This is the middle member of the base of a bench screen printing press. Positions are measured along the press from the spindle axis.

- Holds an upright spindle whose tail is 21.8 mm in diameter and 66 mm long, against a tipping moment of 50 Nm.
- Receives a 76.2 x 50.8 mm tubular beam at each end. The beams' inner ends lie at 90 mm.
- Each beam is pulled up by three M8 bolts from above, at 175 mm on the centre line and at 205 mm, 20 mm to either side. It needs a flat face to seat on.
- The beams come out again for transport and are painted.
- A foot is welded underneath, between 150 and 184 mm on one side.
- Rubber rests 38 mm in diameter stand on the beams at 265 mm and must stay clear.
- Worst load: 150 N down, 1,198 mm from the spindle.
- Inks and solvents. 500 a year.

The beams have to slide in painted and still end up rigid, so I don't rely on a fit. A stock S235 tube, 88.9 x 63.5 x 2.8, is 83.3 x 57.9 inside and leaves 7 mm both ways. The bolts pull each beam flat against the underside of the top wall, so that slack does no harm.

At 450 mm long it overlaps each beam by 135 mm and stops 21 mm short of the rests. The spindle's tail passes through 22 mm holes in both the top and bottom walls. Welded at both, it resists the tipping moment as a couple about 60 mm apart. The 9 mm bolt holes go through the top wall only.

The load bends the tube with at most 150 x 1,014 = 152 Nm, around 10 MPa. Bending of the top wall at the bolts is to be tested. It is sawn, drilled in a jig, welded and powder coated.

The part in FreeCAD (millimetres):

```python
"""Centre beam."""

import FreeCAD as App
import Part
from FreeCAD import Vector

INCH = 25.4
M8_HOLE = 9
CENTRE_L, CENTRE_W, CENTRE_H, CENTRE_WALL = 450, 3.5 * INCH, 2.5 * INCH, 2.8
TUBE_R = 4
BEAM_BOLTS = [(175, 0), (205, -20), (205, 20)]
TAIL_HOLE = 22
SIDES = (1, -1)


def rounded_bar(length, w, h, r):
    """Centred bar along x with its long edges rounded."""
    bar = Part.makeBox(length, w, h, Vector(-length / 2, -w / 2, -h / 2))
    long_edges = [e for e in bar.Edges if e.BoundBox.XLength > length / 2]
    return bar.makeFillet(r, long_edges)


def tube(length, w, h, wall, r):
    """Rectangular tube along x."""
    outer = rounded_bar(length, w, h, r)
    inner = rounded_bar(length, w - 2 * wall, h - 2 * wall, r - wall)
    return outer.cut(inner)


tail_hole = Part.makeCylinder(TAIL_HOLE / 2, CENTRE_H, Vector(0, 0, -CENTRE_H / 2))
bolt_holes = [
    Part.makeCylinder(M8_HOLE / 2, CENTRE_H / 2, Vector(side * x, y, 0))
    for x, y in BEAM_BOLTS
    for side in SIDES
]

beam = tube(CENTRE_L, CENTRE_W, CENTRE_H, CENTRE_WALL, TUBE_R).cut(
    [tail_hole] + bolt_holes
)

result = beam
Part.show(result)
```
